In a 10 mm air cylinder, this piston rises 2.1 mm to open a gripper and falls to close it, 180 times a minute, at up to 0.7 MPa. Heights are from the cylinder's floor with the piston down. Air enters at 3.2 below the piston's seal and at 8.6 above it. A ring magnet, 9 x 3 x 3, must ride near the floor to work switches outside. The rod leaves through a 4.5 mm bore in a cover from 13.6 to 19.4, which has an O-ring at 17.7. The cover is pushed on over the rod's end. A rubber bumper, 1 thick and 8 across, ends the upward stroke against it. At 25.35 a 2 mm cross pin drives two levers, whose prongs lie side by side, 2.0 together. Above the cover the bore is 11. We make 1,000 a year.

The magnet must be felt through the cylinder wall, so piston and rod are one turning in stainless 303, which is practically non-magnetic.

From the bottom up: a foot of 2.9 mm, on which the magnet is glued; a 9.9 mm land with the O-ring groove; an 8 mm shoulder that carries the bumper at 10.5. With the bumper's 1 mm, that leaves exactly 2.1 mm to the cover.

The rod is 4.46 mm up to 20.3, beyond the reach of the cover's seal. Above that it thins to 4 mm, so the slit end passes through the seal without touching it.

The slit is 2.1 mm wide for the two prongs and 5 mm deep. The cross hole is reamed for a press fit. Beside it about 1.1 mm² of steel remains. Closing at 0.7 MPa pulls with 44 N, or about 40 MPa. A pin 10 mm long cannot work out, because the 11 mm bore encloses it.

CAD program (build123d, mm):

```python
"""Piston."""

import math
from build123d import *

EDGE = 0.3
PLAY = 0.04
GLAND_W = 1.3
GLAND_DEEP = 0.9
SEAL_RAMP = 30
GLUE = 0.1
BORE_RAMP = 25
BORE_D = 10
BORE_FLOOR = 7.6
PIVOT_Z = 34
STROKE = 2.1
ROD_D = 4.5
PISTON_D = 9.9
FORK_D, ROD_STEP = 4, 20.3  # the forked end is thinner than the rod and passes through the rod seal without touching it
FOOT_D, FOOT_H, PISTON_TOP, BUMPER_SEAT = 3, 3.2, 6.1, 10.5
BUMPER_D = 8
CENTRE_PIN_D, CENTRE_PIN_Z = 2, PIVOT_Z - STROKE / 2 - BORE_FLOOR
ROD_TOP, FORK_W, FORK_DEEP = CENTRE_PIN_Z + 2, 2.1, 5


def ramp(rise, angle=SEAL_RAMP):
    """Length of a cone that rises so far on the radius."""
    return rise / math.tan(math.radians(angle))


def turned(*steps):
    """Half section of a round shape, from (diameter, z) along its outline."""
    with BuildSketch(Plane.XZ) as half:
        ends = [(0, z) for d, z in (steps[-1], steps[0]) if d]
        with BuildLine():
            Polyline(*[(d / 2, z) for d, z in steps], *ends, close=True)
        make_face()
    return half.sketch


def groove(inner, outer, z, width):
    """Half section of a ring groove, with its middle at z."""
    with BuildSketch(Plane.XZ) as half:
        with Locations(((inner + outer) / 4, z)):
            Rectangle((outer - inner) / 2, width)
    return half.sketch


def spigot(d, root, end, lead=EDGE):
    """Half section of a round boss with a chamfered end."""
    return turned((d, root), (d, end - math.copysign(lead, end - root)), (d - 2 * lead, end))


PISTON_SEAL_Z = (FOOT_H + PISTON_TOP) / 2


def rod_profile():
    """(diameter, z) from the forked end to the seat of the bumper."""
    rod = ROD_D - PLAY
    return [(FORK_D - 2 * EDGE, ROD_TOP), (FORK_D, ROD_TOP - EDGE), (FORK_D, ROD_STEP + ramp((rod - FORK_D) / 2, BORE_RAMP)), (rod, ROD_STEP), (rod, BUMPER_SEAT)]


with BuildPart() as piston:
    revolve(spigot(FOOT_D - GLUE, FOOT_H, 0), Axis.Z)
    revolve(spigot(PISTON_D, PISTON_TOP, FOOT_H), Axis.Z)
    revolve(turned((BUMPER_D, PISTON_TOP), (BUMPER_D, BUMPER_SEAT)), Axis.Z)
    revolve(turned(*rod_profile()), Axis.Z)
    revolve(groove(BORE_D - 2 * GLAND_DEEP, BORE_D, PISTON_SEAL_Z, GLAND_W), Axis.Z, mode=Mode.SUBTRACT)
    with Locations((0, 0, ROD_TOP)):
        Box(FORK_W, 2 * ROD_D, 2 * FORK_DEEP, mode=Mode.SUBTRACT)
    with BuildSketch(Plane.XZ):
        with Locations((0, ROD_TOP)):
            RegularPolygon(FORK_W / 2 + EDGE, 4)
    extrude(amount=ROD_D, both=True, mode=Mode.SUBTRACT)
    with Locations(Location((0, 0, CENTRE_PIN_Z), (0, 90, 0))):
        Hole(CENTRE_PIN_D / 2)

result = piston.part
```
